This line carries pilot oil at 200 bar from a press brake's valve block to a pressure adjuster with a gauge on the right side plate; flow is slight, and 300 are needed a year. From its seat in the block's union, where it leaves forward, it must reach a second seat 983 mm to the right, 166 forward and 377 down, entering toward the right; both unions have cutting rings for 8 mm tube, and a clamp stands 415 mm to the right and 75 forward, at the starting height. The tank's top lies 95 mm below the start and ends 133 mm forward, its cleaning lids lift off behind the start, and to the right lie a 16 mm pipe at 792 mm, its top 27 down, a 38 mm pipe at 862, which comes from the front, its top 16 down, and turns down 83 forward, and the side plate at 995. An 8 mm leak pipe leaves the tank's front 905 mm to the right and 123 down; its union stands out 29 mm, and the pipe turns down 190 forward.

The two ends face different ways with the tank's edge and two pipes between them, so the line follows the tank's edges in square turns. It is bent from seamless steel tube, 8 x 1.5 mm. At 200 bar the wall sees 20 x 8 / (2 x 1.5) = 53 N/mm², and the 5 mm bore is ample for pilot oil.

- It first runs 75 mm forward, then 924 mm to the right. That lane meets the clamp and leaves the lids free to lift.
- It keeps its starting height until it has crossed both pipes, clearing the 16 mm one by 23 mm.
- It turns down 166 mm forward, 29 mm clear of the tank's front.
- The last 59 mm leg leaves 35 mm straight after the bend: a cutting-ring joint needs a straight end of twice the nut's length, about 35 mm for this tube, or the nut can't be drawn back and the ring may bite where the bend has made the tube oval. A 45 mm leg would be 14 mm too short. The down leg clears the 38 mm pipe by 39 mm and the leak pipe's union by 5 mm.

All four bends are 90° at a radius of 24 mm, three diameters, so one bending tool makes them all.

The part in FreeCAD (millimetres):

```python
"""Pilot pipe. Its origin is its seat in the block's union; y runs forward, z up, and -x to the right of an operator who faces the machine."""

import math

import FreeCAD as App
import Part
from FreeCAD import Vector

INNER_X = 1050
TANK_TOP = 1890
BLOCK_AT = (-95, -750, TANK_TOP)
BLOCK_W = 120
RELIEF_X = 40
GAUGE_PORT = (RELIEF_X, 95)
GAUGE_Y = -495
GAUGE_Z = 1608
PILOT_D = 8
UNION_OFF = 12
UNION_SEAT = 17
PILOT_RUN = 75


def bent_tube(points, d, wall, radius):
    """Sweeps a tube, or a rod if wall is 0, along points with bends of one radius."""
    points = [Vector(*p) for p in points]
    edges = []
    start = points[0]
    for before, corner, after in zip(points, points[1:], points[2:]):
        u = (before - corner).normalize()
        v = (after - corner).normalize()
        half = u.getAngle(v) / 2
        setback = radius / math.tan(half)
        bend_start = corner + u * setback
        bend_mid = corner + (u + v).normalize() * (radius / math.sin(half) - radius)
        bend_end = corner + v * setback
        edges.append(Part.makeLine(start, bend_start))
        edges.append(Part.Arc(bend_start, bend_mid, bend_end).toShape())
        start = bend_end
    edges.append(Part.makeLine(start, points[-1]))
    path = Part.Wire(edges)

    def rod(r):
        section = Part.Wire([Part.makeCircle(r, points[0], points[1] - points[0])])
        return path.makePipeShell([section], True, False)

    tube = rod(d / 2)
    if wall:
        tube = tube.cut(rod(d / 2 - wall))
    return tube


def pilot_line():
    """From the valve block along the tank's top and down its front to the gauge."""
    end = 12 - INNER_X - BLOCK_AT[0] - GAUGE_PORT[0]
    turn = end + 35 + 3 * PILOT_D  # the cutting-ring joint needs 35 of straight tube after the bend
    forward, drop = GAUGE_Y - UNION_OFF - (BLOCK_AT[1] + BLOCK_W / 2 + UNION_SEAT), GAUGE_Z - TANK_TOP - GAUGE_PORT[1]
    return [(0, 0, 0), (0, PILOT_RUN, 0), (turn, PILOT_RUN, 0), (turn, forward, 0), (turn, forward, drop), (end, forward, drop)], PILOT_D, 1.5, 3 * PILOT_D


result = bent_tube(*pilot_line())
Part.show(result)
```
